- Side plate of a demolition arm's outermost boom, which is a narrow box.
- Datum: the boom's inner pivot; x along the boom, y up, mm.
- Pivot tubes, 60 across, pass through at (0,0), (721,−6) and (820,0).
- Cylinder bosses, 54 across, at (154,−177) and (5,106). They take 51 kN and 35 kN, shared by two plates.
- Top plate: 74 wide, 6 thick, upper face at y 24, x 36 to 688.
- Belly plate: 74 wide, 6 thick, outer face through (26,−48), (205,−118), (285,−58), (790,−47).
- Worst bending: 10 kN m at x 300, when the 51 kN cylinder stalls with the tool blocked.
- Pivots are bored after welding.
- Rubble strikes it daily. 200 a year.

Five pivots must sit in one plate, two of them far off the boom's line. A laser-cut outline makes that free of extra parts.

I use 8 mm S355. The holes are 60.4 and 54.4 mm, so tubes and bosses slip in with 0.4 mm play, are welded, and then bored true. Round the inner pivot and both cylinder bosses the edge leaves about 15 mm of plate.

Along the straight part of the box the plate stands some 7 to 9 mm beyond the top and belly plates, which gives the seams a land. The re-entrant corners beside the bosses have rounds of 130 to 150 mm, because the cylinder loads turn the corner there.

At x 300 the plates are 102 mm deep. With top and belly the box has about 52,000 mm³, so the stalled cylinder gives 10 × 10⁶ / 52,000 = 192 MPa, against a yield of 355.

The part in FreeCAD (millimetres):

```python
"""Third boom side."""

import math
import FreeCAD as App
import Part
from FreeCAD import Vector

TUBE_D = 60
BOSS_D = 54
SEAT = 0.4
BOOM3_L = 820
DIPPER_EYE, TILT_FOOT, ROCKER_PIVOT = (154, -177), (5, 106), (721, -6)  # on this boom, from its inner pivot
BOOM_SIDE = 8


class Lobe:
    def __init__(self, at, r):
        self.at = at
        self.r = r


def polar(r, degrees, at=(0, 0)):
    return at[0] + r * math.cos(math.radians(degrees)), at[1] + r * math.sin(math.radians(degrees))


def bearing(a, b):
    return math.degrees(math.atan2(b[1] - a[1], b[0] - a[0]))


def tangent_arc(start, way, end):
    """An arc from start, setting off along the unit vector way, to end."""
    chord = end - start
    bulge = way.cross(chord).z / (chord.Length + way.dot(chord))
    middle = (start + end) * 0.5 + Vector(chord.y, -chord.x, 0) * (bulge / 2)
    return Part.Arc(start, middle, end).toShape()


def contour(*nodes):
    """A face through corners (x, y), rounded corners (x, y, r) and, running anticlockwise, round Lobes."""
    rounds = [(n.at, n.r) if isinstance(n, Lobe) else (n[:2], 0) for n in nodes]
    lines = []
    for (a, ra), (b, rb) in zip(rounds, rounds[1:] + rounds[:1]):
        out = bearing(a, b) - math.degrees(math.acos((ra - rb) / math.dist(a, b)))
        lines.append([Vector(*polar(ra, out, a), 0), Vector(*polar(rb, out, b), 0)])
    ways = [(b - a).normalize() for a, b in lines]
    arcs = []
    for k, node in enumerate(nodes):
        if not isinstance(node, Lobe) and len(node) == 3:
            back = node[2] * math.tan(ways[k - 1].getAngle(ways[k]) / 2)
            lines[k - 1][1] = lines[k - 1][1] - ways[k - 1] * back
            lines[k][0] = lines[k][0] + ways[k] * back
        if (lines[k][0] - lines[k - 1][1]).Length > 1e-6:
            arcs.append(tangent_arc(lines[k - 1][1], ways[k - 1], lines[k][0]))
    edges = arcs + [Part.LineSegment(a, b).toShape() for a, b in lines]
    return Part.Face(Part.Wire(Part.sortEdges(edges)[0]))


def holes(d, *points):
    return [Part.makeCylinder(d / 2, BOOM_SIDE + 2, Vector(x, y, -1)) for x, y in points]


piece = contour(Lobe((0, 0), 45), (72, -118, 150), Lobe(DIPPER_EYE, 42), (262, -66, 130), (790, -54, 60), Lobe((BOOM3_L, 0), 40),
                (690, 33), (150, 31, 150), Lobe(TILT_FOOT, 42)).extrude(Vector(0, 0, BOOM_SIDE))
piece = piece.cut(holes(TUBE_D + SEAT, (0, 0), ROCKER_PIVOT, (BOOM3_L, 0))
                  + holes(BOSS_D + SEAT, DIPPER_EYE, TILT_FOOT))

result = piece
Part.show(result)
```
